- What it does: spaces a fixed gear ring off a robot wrist's housing and encloses the turning gear cup in grease.
- Heights are from the housing's inner plate, which is 8 mm thick with a 67 mm bore. A bearing ring lies under it.
- Gear ring: seat at 30 mm, outside 85 mm, with a 67 mm spigot 3 mm long.
- Gear cup: 62 mm across, flexing slightly as it turns.
- Twelve M4 screws on a 75 mm circle, every 30°, pass from the motor down into the bearing ring.
- The housing must stay held when those are out.
- 4 mm dowels at 45° (from below) and 225° (upward, into a 4.2 mm hole in the gear ring).
- O-rings of 1.5 mm cord, 64 mm bore, squeezed to 1.15 mm, at both ends.
- Torque 178 N m at most; 600 a year.

A ring with close pilots at both ends is lathe work, and hollow 6061-T6 bar saves most of the chips. The torque is mild: 178 N m on a 75 mm circle is 4.7 kN, or 0.4 kN at each of twelve screws.

The bore is 64 mm, 1 mm clear of the gear cup all round. The body is 85 mm across, like the gear ring, and 30 mm high. Below it a 66.98 mm spigot enters the housing's bore and stops 1.15 mm above the bearing ring, which is the O-ring's room. On top, a recess 67 mm wide and 4.15 mm deep takes the gear ring's spigot with the same room under it. Both seals lie inside the screw circle, so grease cannot reach the holes.

Four extra M3 screws, sunk to 8 mm above the plate, hold the housing while the motor is out. One dowel hole is close; the other has 0.2 mm play, so the pilots alone do the centring.

CAD program (build123d, mm):

```python
"""Small gear case. z starts at the joint's output seam, so the upper face of the housing's inner plate lies at z = 26."""

from dataclasses import dataclass
from math import cos, hypot, radians, sin, tan
from build123d import *

PITCH = {3: 0.5, 4: 0.7, 5: 0.8, 6: 1.0, 8: 1.25, 10: 1.5, 12: 1.75}
CLEAR = {3: 3.4, 4: 4.5, 5: 5.5, 6: 6.6, 8: 9, 10: 11, 12: 13.5}
COUNTERBORE = {3: 6, 4: 8, 5: 9.5, 6: 11, 8: 14, 10: 18}
LEAD = 0.5
PILOT, PIN_PLAY = 0.02, 0.2  # play of the pilots that centre a gear (H7/h6, gauged), and of a dowel in its loose hole
LAND = 3
SEAM_SLOPE = 12
CORD, CORD_SET = 1.5, 1.15  # all O-rings, free and squeezed
TIE_BOLTS = 12
BOLT_START = 22.5
POST_START = 30
BOARD_THICK = 1.6
STACK_PINS, HOLD_BOLTS, HOLD_START, HOLD_SEAT = (45, 225), 4, 15, 8  # dowels under and over the gear case, and screws that hold the housing while the motor is out
PAD_ROOM = 3
RING_GAP = 1.5
TURN_GAP = 1


@dataclass(frozen=True)
class Kit:
    """What joints of like motor power share behind the gear."""
    name: str
    bearing: tuple  # bore, outside, width
    rear: tuple  # the rear one, which passes through the stator
    seal_d: float
    shaft_bore: float
    tube: tuple  # outside, bore, outside of its seal and bearing
    brake: tuple  # outside, height, disc, bolt circle, screw, its length
    ring: tuple  # encoder rings: outside, height
    post: float  # standoff
    post_circle: float
    board: tuple  # radius, hole, flat on the neck's side
    trunk: float  # cable
    plug: tuple  # the trunk's, which passes through the wire tube's liner: length, width, height
    poles: tuple  # their pitch and hole
    lead: float  # the motor's
    pad: tuple  # over the transistors: x, y, width, length
    brake_pilot: float
    pin_length: float  # of the dowel through brake and reader

    seat = property(lambda k: k.bearing[0] - 2)
    rotor_seat = property(lambda k: k.bearing[0] + 2)
    trunk_pins = property(lambda k: [(-k.plug[0] / 2, y * k.poles[0] / 2) for y in (1, -1)])
    board_up = property(lambda k: k.brake[1] + 2 + k.post)
    reader_d = property(lambda k: k.brake[2] + 17)
    reader_bore = property(lambda k: k.ring[0] + 1.2)
    reader_pin = property(lambda k: ring_of(k.brake[2] + 8, 1, 180))
    pin_depth = property(lambda k: k.pin_length - k.brake[1] - 2)
    plate_post = property(lambda k: (k.plug[2] + k.trunk) / 2)
    posts = property(lambda k: ring_of(k.post_circle, 3, POST_START))


@dataclass(frozen=True)
class Size:
    """A joint's size. z runs from the output seam to the cap; the neck points to -x, the bulge to +x."""
    name: str
    kit: Kit
    r: float
    bulge: float
    nose: float
    step: float
    neck_z: float
    top: float
    wall: float
    cap: tuple  # height on the neck's side, edge radius, inset of the screws, vents in a row, their width, the sides that have a row
    race: tuple  # output bearing: bore, outside, width, roller circle
    hub: tuple  # bolt circle, screw, its length, flange thickness, number of screws
    ring: tuple  # circular spline: outside, thickness, pilot
    cup: tuple  # flexspline: outside, length, boss, its bore, bolt circle, screw, its length
    tie: tuple  # bolt circle, screw, its length, foot of the motor case
    motor: tuple  # stator, its length with end turns, end turn, rotor, case
    plate_t: float
    hold: tuple  # screw between gear case and output bearing, its length
    pins: tuple  # the gear's dowels: diameter, length, depth in the gear case; length of the hub's
    spigot: tuple  # of the output flange: diameter, length; its radial screws' size, length, depth under the seam, and the wall under their heads

    land_d = property(lambda s: s.race[3] - 4)
    race_top = property(lambda s: LAND + s.race[2])
    plate_top = property(lambda s: s.race_top + s.plate_t)
    hub_top = property(lambda s: s.race_top + s.hub[3])
    hub_seat = property(lambda s: s.hub_top - 1 - s.hub[2])
    hub_seal = property(lambda s: s.hub[0] + COUNTERBORE[s.hub[1]] - 1)
    gear_seal = property(lambda s: s.ring[2] - 2 * CORD)
    throat_z = property(lambda s: s.race_top - 5)
    gear_top = property(lambda s: s.hub_top + s.cup[1])
    ring_z = property(lambda s: s.gear_top - s.ring[1])
    flange_top = property(lambda s: s.gear_top + 6)
    foot_top = property(lambda s: s.flange_top + s.tie[3])
    front_z = property(lambda s: s.flange_top + 3 - s.kit.bearing[2])
    stator_z = property(lambda s: s.flange_top + 3 + TURN_GAP)
    stator_top = property(lambda s: s.stator_z + s.motor[1])
    rear_z = property(lambda s: s.stator_top + TURN_GAP)
    case_top = property(lambda s: s.rear_z + s.kit.bearing[2] + 3)
    brake_top = property(lambda s: s.case_top + s.kit.brake[1])
    board_z = property(lambda s: s.case_top + s.kit.board_up)
    shaft_top = property(lambda s: s.brake_top + 2 + s.kit.ring[1])
    tube_z = property(lambda s: s.hub_top - 10)
    tube_top = property(lambda s: s.shaft_top + RING_GAP + s.kit.ring[1])
    nose_x = property(lambda s: s.r + s.bulge - s.nose)
    hub_holes = property(lambda s: ring_of(s.hub[0], s.hub[4], BOLT_START))
    tie_holes = property(lambda s: ring_of(s.tie[0], TIE_BOLTS))
    hold_holes = property(lambda s: ring_of(s.tie[0], HOLD_BOLTS, HOLD_START))
    hub_pin = property(lambda s: ring_of(s.hub[0], 1, BOLT_START - 180 / s.hub[4]))
    lower_pin = property(lambda s: ring_of(s.tie[0], 1, STACK_PINS[0]))
    upper_pin = property(lambda s: ring_of(s.tie[0], 1, STACK_PINS[1]))
    lower_pin_z = property(lambda s: s.plate_top + s.pins[2] - s.pins[1])
    boss_z = property(lambda s: s.board_z + BOARD_THICK + PAD_ROOM)
    tie_plate_z = property(lambda s: s.board_z + BOARD_THICK + s.kit.plate_post)
    spoke_depth = property(lambda s: s.spigot[3] - s.spigot[5] + 1.5 * PITCH[s.spigot[2]])

    def seam(s, x):
        return s.top - s.cap[0] - (x + s.r) * tan(radians(SEAM_SLOPE))

    @property
    def cap_screws(s):
        near, far = s.r - s.cap[2], s.nose - s.cap[2]
        return [(-near * cos(radians(40)), y * near * sin(radians(40))) for y in (-1, 1)] + [(s.nose_x + far * cos(radians(38)), y * far * sin(radians(38))) for y in (-1, 1)]

    @property
    def vents(s):
        return [(k - (s.cap[3] - 1) / 2) * (2 * s.cap[4] + 1) for k in range(s.cap[3])]


WRIST = Kit("Wrist", (30, 42, 7), (30, 37, 4), 37, 17, (15, 13, 21), (66, 14, 46, 57, 3, 16), (38, 2.5), 10, 47, (38, 17, 29), 4.5, (12, 10, 7.5), (6, 1.9), 4, (19.5, -5, 8, 26), 42, 20)
SMALL = Size("Small", WRIST, 50, 14, 40, 24, 92, 164, 4.5, (14, 5, 4, 4, 4, (-1,)), (35, 92, 15, 62), (47, 6, 35, 11, 8),
             (85, 10, 67), (62, 37, 40, 20, 30, 6, 12), (75, 4, 65, 5), (62, 34, 4, 46, 67), 8, (3, 25), (4, 28, 8, 26), (82, 14, 5, 12, 8, 3))


def ring_of(d, count, start=0.0):
    return [(d / 2 * cos(radians(start + k * 360 / count)), d / 2 * sin(radians(start + k * 360 / count))) for k in range(count)]


def rounds(d, z0, z1, spots=((0, 0),), on=Plane.XY, mode=Mode.ADD):
    with Locations(*[on.location * Pos(x, y, (z0 + z1) / 2) for x, y in spots]):
        Cylinder(d / 2, abs(z1 - z0), mode=mode)


def drill(d, z0, z1, spots=((0, 0),), on=Plane.XY):
    rounds(d, z0, z1, spots, on, Mode.SUBTRACT)


def broken(section):
    """A half section's corners (r, z), with those that have a third number chamfered by it."""
    out = []
    for before, p, after in zip(section[-1:] + section[:-1], section, section[1:] + section[:1]):
        for q in (before, after) if len(p) > 2 else (None,):
            f = p[2] / hypot(q[0] - p[0], q[1] - p[1]) if q else 0
            out.append((p[0] + f * (q[0] - p[0]), p[1] + f * (q[1] - p[1])) if q else p)
    return out


def turned(section, mode=Mode.ADD):
    with BuildSketch(Plane.XZ) as half:
        Polygon(*broken(section), align=None)
    revolve(half.sketch, Axis.Z, mode=mode)


def gear_case_section(s):
    """Two O-rings close the grease room here, inside all screw holes: under this spigot and under the gear ring's. A third lies on top of the gear ring."""
    bore, spigot, pilot, outside = s.cup[0] / 2 + 1, (s.ring[2] - PILOT) / 2, s.ring[2] / 2, s.ring[0] / 2
    low, floor = gear_seal_seats(s)[0] + CORD_SET, gear_seal_seats(s)[1]
    return [(bore, low), (spigot, low, 0.3), (spigot, s.plate_top), (outside, s.plate_top, LEAD), (outside, s.ring_z, LEAD), (pilot, s.ring_z, 0.3), (pilot, floor), (bore, floor)]


def gear_seal_seats(s):
    return s.race_top, s.ring_z - 3 - CORD_SET, s.gear_top - 2.5 - CORD_SET


s = SMALL

with BuildPart() as p:
    turned(gear_case_section(s))
    drill(CLEAR[s.tie[1]], s.plate_top, s.ring_z, s.tie_holes)
    drill(CLEAR[s.hold[0]], s.plate_top, s.ring_z, s.hold_holes)
    drill(COUNTERBORE[s.hold[0]], s.plate_top + HOLD_SEAT, s.ring_z, s.hold_holes)
    drill(s.pins[0] + PIN_PLAY, s.plate_top, s.ring_z, s.lower_pin)
    drill(s.pins[0], s.ring_z - s.pins[2], s.ring_z, s.upper_pin)

result = p.part
```
